Users watch a pipetting robot through this front window in a lifting hood, while the chemistry behind it should be shaded from room light. The window stands in two horizontal grooves, each 8 mm deep and 5.5 mm wide, whose floors are 368 mm apart. A rubber strip of 1 to 2 mm shares each groove and is pressed against the window by screws. The hood's end walls stand 624 mm apart. The room varies between 15 and 35 °C, and 150 windows are needed a year.

I use dark smoked acrylic sheet, which shades the plates and still shows the moving parts. A plain rectangle can be laser-cut, with no tool. At 4 mm thick it leaves 1.5 mm of the groove for the rubber strip.

The pane measures 623 x 367 mm, 1 mm less than the space each way. Over 20 K acrylic grows by 623 x 0.00007 x 20 = 0.9 mm, so it does not jam between the end walls. Centred, it still stands 7.5 mm deep in each groove. It has no holes, because the strips hold it and a screw hole is where acrylic tends to crack. The corners are rounded by 1 mm.

The model, in CadQuery:

```python
"""Front pane."""

import cadquery as cq


def size(span):
    return span[1] - span[0]


HOOD_HALF = 312
PANE_T = 4
FRONT_PANE_Z = (-348, 20)

width = size(FRONT_PANE_Z)

result = (
    cq.Workplane("XY")
    .rect(2 * HOOD_HALF - 1, width - 1)
    .extrude(PANE_T)
    .edges("|Z")
    .fillet(1)
)
```
